Each corner of a 280 kg drone needs a fitting that holds its landing leg; 48 a year.

Datum: the point on the frame's flat underside where the leg's axis meets it, with x outward along the arm. The underside is 96 mm wide and ends at x = 25, with 8 mm bevels on its outer corners. It has M8 threads, 18 mm deep, at x = −40 and 8, y = ±36. The floor sheet ends at x = −54.

The leg is a carbon tube, 40 mm outside and 30 mm inside, leaning outward 37° from upright. Its foot stands at x = 465.

In a hard landing the foot is pushed up with 2060 N. The fitting works outdoors, in rain and mud, and the leg is not removed in normal use.

The foot's long lever governs. I mill the fitting from one block of 7075, as 48 a year don't pay for a forging die and a weld would sit at the worst place.

The tube is bonded 74 mm deep in a cuff 48 mm outside, bored to 40.2 mm for a 0.1 mm glue line. A 5 mm cross pin backs up the bond. It passes sideways, near the neutral axis of the bending.

At the bottom of the bore the lever is 441 mm: 2060 N × 0.441 m = 909 N m, or 165 MPa in the cuff. That is about a third of the alloy's yield strength.

A wedge 50 mm wide joins the cuff to a 12 mm pad. It leaves 4.5 mm beside the M8 cap heads. As the pad pries about the frame's edge, each inner screw takes about 6.5 kN, so I use all four threads.

The model, in FreeCAD:

```python
"""Leg socket."""

import math
import FreeCAD as App
import Part
from FreeCAD import Vector

CLEAR = {3: 3.4, 4: 4.5, 5: 5.5, 6: 6.6, 8: 9}
GLUE = 0.2
BLOCK_OUT = 415
BLOCK_W = 96
BLOCK_BEVEL = 8
LEG_BOLTS = (350, 398)
LEG_BOLT_Y = 36
LEG_AT = 390
LEG_LEAN = 37
LEG_D = 40
LEG_TOP = 35
LEG_SEAT = 39
CUFF_D, RIB_W = 48, 50
CUFF_DEPTH = 74
LEG_PIN = 45
PAD_FROM, PAD_T = 338, 12
PAD_TO = LEG_AT + LEG_TOP * math.sin(math.radians(LEG_LEAN)) + RIB_W / 2 * math.cos(math.radians(LEG_LEAN))
PIN_D = 5
BOTH = (1, -1)


def flanked(half):
    """The whole of an outline that is symmetric about the x axis."""
    return [(x, -y) for x, y in half[::-1]] + half


LEG_WAY = Vector(math.sin(math.radians(LEG_LEAN)), 0, -math.cos(math.radians(LEG_LEAN)))
PAD_HOLES = [(at - LEG_AT, side * LEG_BOLT_Y) for at in LEG_BOLTS for side in BOTH]


def on_leg(distance):
    """A place on the leg's axis, z toward the foot."""
    turn = App.Rotation(Vector(0, 1, 0), 180 - LEG_LEAN)
    return App.Placement(LEG_WAY * distance, turn)


def pad_outline():
    start, end, half, bevel = PAD_FROM - LEG_AT, PAD_TO - LEG_AT, BLOCK_W / 2, BLOCK_OUT - BLOCK_BEVEL - LEG_AT
    points = [Vector(x, y, 0) for x, y in flanked([(end, RIB_W / 2 + 2), (bevel, half), (start, half)])]
    return Part.Face(Part.makePolygon(points + points[:1]))


def rib_profile():
    """The wedge between the pad and the root of the cuff, along and up."""
    inner, outer = (on_leg(LEG_TOP).multVec(Vector(side * RIB_W / 2, 0, 0)) for side in BOTH)
    crotch = inner + LEG_WAY * ((-PAD_T - inner.z) / LEG_WAY.z)
    corners = [(crotch.x, -PAD_T), (inner.x, inner.z), (PAD_TO - LEG_AT, outer.z), (PAD_TO - LEG_AT, -PAD_T)]
    points = [Vector(x, -RIB_W / 2, z) for x, z in corners]
    return Part.Face(Part.makePolygon(points + points[:1]))


CUFF_END = LEG_SEAT + CUFF_DEPTH

pad = pad_outline().extrude(Vector(0, 0, -PAD_T))
pad = pad.makeFillet(3, [e for e in pad.Edges if abs(e.tangentAt(e.FirstParameter).z) > 0.9])
rib = rib_profile().extrude(Vector(0, RIB_W, 0))

# The cuff stands upright, its z the distance along the leg, until it is placed
cuff = Part.makeCylinder(CUFF_D / 2, CUFF_END - LEG_TOP + 1, Vector(0, 0, LEG_TOP - 1))
cuff = cuff.cut(Part.makeCylinder((LEG_D + GLUE) / 2, CUFF_DEPTH, Vector(0, 0, LEG_SEAT)))
cuff = cuff.makeChamfer(1, [e for e in cuff.Edges if abs(e.CenterOfMass.z - CUFF_END) < 0.01])
cuff = cuff.cut(Part.makeCylinder(PIN_D / 2, RIB_W, Vector(0, -RIB_W / 2, LEG_SEAT + LEG_PIN), Vector(0, 1, 0)))
cuff = cuff.transformed(on_leg(0).toMatrix())

socket = pad.fuse(rib).fuse(cuff).removeSplitter()
for x, y in PAD_HOLES:
    socket = socket.cut(Part.makeCylinder(CLEAR[8] / 2, PAD_T + 2, Vector(x, y, -PAD_T - 1)))

result = socket
Part.show(result)
```
